This is the outer shell of a robot joint actuator; it also carries the driver board. Heights z run forward from the unit's rear face, and the motor's leads come down to the board at 0°.

- Front ring: 53 mm outside, spigot 50.9 mm, shoulder at z 41.
- Ring gear: 50.55 mm outside, z 30 to 39.5, tapped M2 radially at z 37.5, at 49, 169 and 289°.
- Rotor: 46 mm across, from z 11.4.
- Board: 48.6 mm across, front face at z 5.7; four M2 screws on a 21.6 mm radius from 30°, tips at z 8.5.
- Rear cover: spigot 50.9 mm up to z 5.7, seam at z 5; M2 screws on a 23.5 mm radius at 48, 136, 226 and 316°, tips at z 10.1.
- Power plug, 10.2 × 5.2 mm, at 90°, z 5.6 to 10.8. Signal sockets 7 mm wide at 180° and 8.25 mm at 270°, tops at z 9.95, on board tabs 1.1 mm wider; fingers must reach their latches.
- Handling loads only; air up to 50 °C. 3,000 a year.

No joint load passes through the shell, so it can be thin: 53 mm outside with a 50.6 mm bore leaves 1.2 mm. I turn it from 6061 tube, which conducts heat well, and anodise it black. The bore rides on the ring gear with 0.05 mm of play, and opens to 51 mm over both spigots.

At the rear an inward ledge from z 5.7 to 10.5 takes the screws of board and cover. Two crossing bays, 16 mm wide, are milled through it and leave four ledges. The bays run out flush with the bore, so the leads at 0° meet no edge.

The windows are open to the rear, so that the board goes in with its sockets. The power slot is 10.4 mm wide; the signal windows leave 0.8 mm beside each socket. Above them, scallops 0.4 mm deep lead a fingertip to the latch. Three countersunk holes match the ring gear's threads.

The part in OpenSCAD (millimetres):

```openscad
// Housing.

$fn = 192;

BODY_D = 53;
FRONT_SEAM = 41;
REAR_SEAM = 5;
LEAD_IN = 0.3;
EDGE = 0.15;
M2 = 2;
FLAT_HEAD_H = 1.2;
COUNTERSINK_D = M2 + 2 * FLAT_HEAD_H;  // the head lies flush
RADIAL_SCREW_ANGLE = 60;
RADIAL_SCREW_Z = 37.5;
RADIAL_CLEAR = 2.6;
M2_MOUTH_D = 2.4;
CASE_TOP = 39.5;
LAP_BORE = 51;  // 1 mm of wall here leaves front ring and rear cover enough metal round their own mounting threads
GEAR_BORE = 50.6;
REAR_BORE = 39;
LEDGE_Z = 5.7;
LEDGE_TOP = 10.5;
SLOT_TURN = 11;
SLOT_W = 10.4;  // passes an XT30 plug, 10.2 x 5.2
SLOT_TOP = 11;
POWER_ANGLE = 90;
SIGNAL_PORTS = [[180, 3], [270, 4]];  // angle and ways of the serial and the CAN socket
PORT_GAP = 0.8;  // room on each side of a signal socket, for its wider board tab
PORT_TOP = 10.3;  // the top of its window
FINGER_R = 10;  // leads a fingertip onto the plug's latch
SCALLOP_DEPTH = 0.4;
SCALLOP_TOP = 16;
BAY_W = 16;
BAY_REACH = GEAR_BORE / 2;  // flush with the bore, so the motor's leads meet no edge
BAY_CORNER = 3.2;
REAR_R = 47 / 2;
COVER_SCREW_ANGLE = 46;
COVER_KEY = 2;  // one screw stands out of step, so that the cover goes on one way only
BOARD_SCREW_R = 21.6;
BOARD_SCREW_ANGLE = 30;
SIGNAL_PITCH = 1.25;
eps = 0.01;

function polar(radius, angle) = radius * [cos(angle), sin(angle)];

// The point at a distance from one corner towards another.
function towards(from, to, distance) =
    let (a = [from[0], from[1]], b = [to[0], to[1]])
    a + (b - a) * distance / norm(b - a);

// The [r, z] points of a turned outline; a corner given as [r, z, c] is chamfered by c.
function broken(corners) =
    let (n = len(corners))
    [for (k = [0 : n - 1])
        let (corner = corners[k])
        each len(corner) < 3 ? [corner] : [
            towards(corner, corners[(k + n - 1) % n], corner[2]),
            towards(corner, corners[(k + 1) % n], corner[2])
        ]];

WALL_OUTLINE = broken([
    [BODY_D / 2, REAR_SEAM, EDGE],
    [BODY_D / 2, FRONT_SEAM, EDGE],
    [LAP_BORE / 2, FRONT_SEAM, LEAD_IN],
    [LAP_BORE / 2, CASE_TOP - 0.1],
    [GEAR_BORE / 2, CASE_TOP - 0.5],
    [GEAR_BORE / 2, LEDGE_Z],
    [LAP_BORE / 2, LEDGE_Z],
    [LAP_BORE / 2, REAR_SEAM, EDGE]
]);
LEDGE_ROOT = (GEAR_BORE + LAP_BORE) / 4;  // inside the wall
LEDGE_OUTLINE = broken([
    [LEDGE_ROOT, LEDGE_TOP],
    [REAR_BORE / 2, LEDGE_TOP, LEAD_IN],
    [REAR_BORE / 2, LEDGE_Z, LEAD_IN],
    [LEDGE_ROOT, LEDGE_Z]
]);
BOARD_SCREWS = [for (k = [0 : 3]) polar(BOARD_SCREW_R, BOARD_SCREW_ANGLE + 90 * k)];
COVER_SCREWS = [for (k = [0 : 3])
    polar(REAR_R, COVER_SCREW_ANGLE + 90 * k + (k == 0 ? COVER_KEY : 0))];
RADIAL_ANGLES = [for (k = [0 : 2]) RADIAL_SCREW_ANGLE + 120 * k];
SCALLOP_AT = BODY_D / 2 - SCALLOP_DEPTH + FINGER_R;

function signal_width(ways) = SIGNAL_PITCH * ways + 3.25;

// angle, width and top of each window
PORTS = [
    [POWER_ANGLE, SLOT_W, SLOT_TOP],
    for (port = SIGNAL_PORTS) [port[0], signal_width(port[1]) + 2 * PORT_GAP, PORT_TOP]
];

// Room for the sockets and the motor leads, between the four ledges that carry board and cover.
module bays() {
    offset(r = BAY_CORNER) offset(delta = -BAY_CORNER)
        intersection() {
            union() {
                square([BODY_D, BAY_W], center = true);
                square([BAY_W, BODY_D], center = true);
            }
            circle(BAY_REACH + eps);
        }
}

module ledges() {
    difference() {
        rotate_extrude() polygon(LEDGE_OUTLINE);
        linear_extrude(LEDGE_TOP + 1) bays();
    }
}

// An M2 hole up into a ledge, with a chamfered mouth.
module ledge_hole() {
    translate([0, 0, -eps]) {
        cylinder(h = SLOT_TOP - LEDGE_Z + eps, d = M2);
        cylinder(h = M2_MOUTH_D / 2 + eps, r1 = M2_MOUTH_D / 2 + eps, r2 = 0);
    }
}

// A countersunk hole, looking outward along z.
module radial_hole() {
    cylinder(h = COUNTERSINK_D, r1 = 0, r2 = COUNTERSINK_D);
    cylinder(h = COUNTERSINK_D, d = RADIAL_CLEAR);
}

module housing() {
    difference() {
        union() {
            rotate_extrude() polygon(WALL_OUTLINE);
            ledges();
        }
        for (port = PORTS)
            rotate([0, 0, port[0]])
                translate([BODY_D / 2 - BAY_W / 2, -port[1] / 2, 0])
                    cube([BAY_W, port[1], port[2]]);
        for (port = SIGNAL_PORTS)
            translate(polar(SCALLOP_AT, port[0]))
                cylinder(h = SCALLOP_TOP, r = FINGER_R);
        for (p = concat(BOARD_SCREWS, COVER_SCREWS))
            translate([p[0], p[1], LEDGE_Z]) ledge_hole();
        for (a = RADIAL_ANGLES)
            rotate([0, 0, a - SLOT_TURN])
                translate([BODY_D / 2 - COUNTERSINK_D / 2, 0, RADIAL_SCREW_Z])
                    rotate([0, 90, 0]) radial_hole();
    }
}

housing();
```
